Customers slide this drone's battery in from the tail; you design its lower case. y runs aft from the nose camera's axis, heights from the floor.

The bay has rails topped at 19.4, guides 29.3 mm apart and a ceiling at 32.7. The front stop is at y 38. The tail wall's inner face is at y 114.5; below the pack it has a notch 14.8 mm wide with its sill at height 15.15, for a latch to catch behind. The pack must not go in upside down.

Inside go a pouch cell, 26 x 64 x 10 mm, which may swell by 0.9 mm, and in front of it a board 26.4 x 14.6 x 1 mm, underside at height 26. The board's battery socket faces forward (8 mm wide), its USB-C socket left (9 mm), and it gives off about 0.5 W while charging. A lid 1.1 mm thick is welded on top. 100,000 a year.

An ABS tray welds well to a lid of the same plastic, and its latch can be moulded on. It is 29 mm wide and 83.5 mm long with 1.1 mm walls, which leaves 0.15 mm to each guide.

The latch is a tongue about 14 mm wide hung under the closed floor, so a finger never presses on the cell. It is 1.75 mm thick at its root and reaches 26 mm aft. Its barb hooks 1 mm behind the sill. Lifting it takes about 4 N at the tip, and 4 x 25 / 7.1 mm³ = 14 MPa at the root. Upside down, the tongue's root meets the rear edge of the ceiling and stops the pack well short of its plug. The space over the tongue costs the mould one slide from the tail.

The board lies on four ledges, and a partition keeps its edge off the soft pouch. Notches in the rim let both sockets drop in from above. Three slots in the floor let out the charger's heat.

The model, in build123d:

```python
"""Battery tray."""

import math
from build123d import *

WALL = 1.2
DRAFT = 1  # degrees
CORE_DRAFT = 0.6  # degrees, on walls, ledges, partition, notches and latch
PACK_W = 29
PACK_Y = (38, 121.5)
PACK_Z = (19.5, 32.6)
PACK_WALL = 1.1
LATCH_W, LATCH_Y, LATCH_T, LATCH_Z, LATCH_RAMP = 14, (98, 124), 1.75, 15.3, 10  # a tongue under the closed floor; it lets go at 4 N
BARB_Y = (110.5, 114.3)
BARB_H = 1.15
CHARGER = (26.4, 14.6, 1)
CHARGER_Z = 26
CHARGER_LEDGE_X, PACK_VENT_X, PACK_VENT = 12.3, (5.3, 7.7, 10.1), (6.6, 1.1)
CONNECTOR_W = 8
CONNECTOR_Z = CHARGER_Z + CHARGER[2]
USB = (9, 3.2)


def slope(degrees):
    return math.tan(math.radians(degrees))


def outline(corners, inset=0.0):
    """A closed wire through corners (x, y) or (x, y, radius), moved inward by inset."""
    points = [Vector(c[0], c[1]) for c in corners]
    sense = math.copysign(1, sum(a.cross(b).Z for a, b in zip(points, points[1:] + points[:1])))
    bends = []
    for k, corner in enumerate(corners):
        come, go = (points[k] - points[k - 1]).normalized(), (points[(k + 1) % len(points)] - points[k]).normalized()
        turn = math.atan2(come.cross(go).Z, come.dot(go))
        tip = points[k] + Vector(0, 0, sense).cross(come + go).normalized() * (inset / math.cos(turn / 2))
        r = max(corner[2] - inset * sense * math.copysign(1, turn), 0.15) if len(corner) > 2 else 0
        reach = r * math.tan(abs(turn) / 2)
        bends.append((tip - come * reach, tip + (go - come).normalized() * (r / math.cos(turn / 2) - r), tip + go * reach, r))
    edges = []
    for (a, middle, b, r), following in zip(bends, bends[1:] + bends[:1]):
        edges += [Edge.make_three_point_arc(a, middle, b)] if r else []
        edges += [Edge.make_line(b, following[0])] if (following[0] - b).length > 1e-6 else []
    return Wire(edges)


def prism(corners, z0, z1, inset=0.0, draft=DRAFT, on=Plane.XY):
    """The outline at z0, drawn to z1 and narrowing on the way by draft."""
    ends = ((z0, inset), (z1, inset + abs(z1 - z0) * slope(draft)))
    return Solid.make_loft([on.offset(z) * outline(corners, by) for z, by in ends], ruled=True)


def box(x0, x1, y0, y1, z0, z1, r=0.0, draft=0.0, on=Plane.XY):
    """A block on the rectangle at z0, with corner radius r, narrowing toward z1 by draft."""
    return prism([(x, y, r) if r else (x, y) for x, y in ((x0, y0), (x1, y0), (x1, y1), (x0, y1))], z0, z1, 0, draft, on)


def across(corners, half=60):
    """A side view (y, z) drawn right through along x."""
    return prism(corners, -half, half, 0, 0, Plane.YZ)


def flipped(shapes):
    """The shapes and their twins on the other side."""
    return [*shapes, *(s.mirror(Plane.YZ) for s in shapes)]


def pack_plan():
    return [(x, y, 2) for x, y in ((-PACK_W / 2, PACK_Y[0]), (PACK_W / 2, PACK_Y[0]), (PACK_W / 2, PACK_Y[1]), (-PACK_W / 2, PACK_Y[1]))]


def charger_y():
    return PACK_Y[0] + PACK_WALL + 0.2 + CHARGER[1] / 2


def pack_notches(top):
    half, y = CONNECTOR_W / 2 + 0.1, charger_y()
    return [box(-half, half, PACK_Y[0] - 1, PACK_Y[0] + 2, CONNECTOR_Z - 0.1, top, draft=-CORE_DRAFT),
            box(PACK_W / 2 - 2, PACK_W / 2 + 1, y - USB[0] / 2 - 0.1, y + USB[0] / 2 + 0.1, CONNECTOR_Z - 0.1, top, draft=-CORE_DRAFT)]


def pack_vents(z):
    """Slots under the charger."""
    (length, width), y = PACK_VENT, charger_y() - 2
    return [box(x - width / 2, x + width / 2, y - length / 2, y + length / 2, z, z + PACK_WALL, width / 2) for x in PACK_VENT_X]


def latch_gap(end=LATCH_Y[1] + 1):
    """Side view of the room between the floor and the latch; it opens aft with draft."""
    root, rise = LATCH_Y[0], slope(CORE_DRAFT)
    upper, lower = PACK_Z[0] - (PACK_Y[1] - root) * rise - 0.05, LATCH_Z + LATCH_T
    return [(root, lower, 0.9), (end, lower - (end - root) * rise), (end, upper + (end - root) * rise), (root, upper, 0.9)]


low, rim, half, (root, tip) = PACK_Z[0], PACK_Z[1] - PACK_WALL, LATCH_W / 2, LATCH_Y
floor, partition = low + PACK_WALL, charger_y() + CHARGER[1] / 2 + 0.15
with BuildPart() as tray:
    add(prism(pack_plan(), rim, low, 0, CORE_DRAFT))
    chamfer(tray.edges().group_by(Axis.Z)[0], 0.4)
    add([prism(pack_plan(), rim, floor, PACK_WALL, CORE_DRAFT), *pack_notches(rim + 1), *pack_vents(low)], mode=Mode.SUBTRACT)
    # the board lies on four ledges, boxed in by the walls and by a partition before the cell's pouch
    for y0, y1 in ((PACK_Y[0] + 0.6, PACK_Y[0] + 3), (partition - 1.8, partition + 0.5)):
        add(flipped([box(CHARGER_LEDGE_X, PACK_W / 2 - 0.6, y0, y1, floor, CHARGER_Z, draft=CORE_DRAFT)]))
    add(box(-PACK_W / 2 + 0.6, PACK_W / 2 - 0.6, partition - 0.05, partition + 1.1, floor, CONNECTOR_Z - 0.1, draft=CORE_DRAFT))
    # latch: a tongue with a barb and a finger ridge, on a root with two ramps. It also keeps the pack from going in the wrong way up
    add(box(-half, half, root - 1.6, PACK_Y[1] - 0.6, low, LATCH_Z, draft=CORE_DRAFT))
    inner = half - (low - LATCH_Z) * slope(CORE_DRAFT)
    add(box(-inner, inner, PACK_Y[1] - 2, tip, LATCH_Z, LATCH_Z + LATCH_T, draft=-CORE_DRAFT))
    add(across(latch_gap(), half + 1), mode=Mode.SUBTRACT)
    ramp = across([(root - LATCH_RAMP, low), (root - 1.6, LATCH_Z), (root - 1, LATCH_Z), (root - 1, low)])
    add(flipped([ramp & box(half - WALL, half, root - LATCH_RAMP - 1, root, low, LATCH_Z - 1, draft=CORE_DRAFT)]))
    add(across([(BARB_Y[0], LATCH_Z), (BARB_Y[1] - 0.5, LATCH_Z - BARB_H), (BARB_Y[1], LATCH_Z - BARB_H), (BARB_Y[1], LATCH_Z)], inner))
    add(box(-inner, inner, tip - WALL, tip, LATCH_Z, LATCH_Z - 0.6))
    fillet(tray.edges().group_by(Axis.Y)[-1].sort_by(Axis.Z)[0], 0.5)

result = tray.part
```
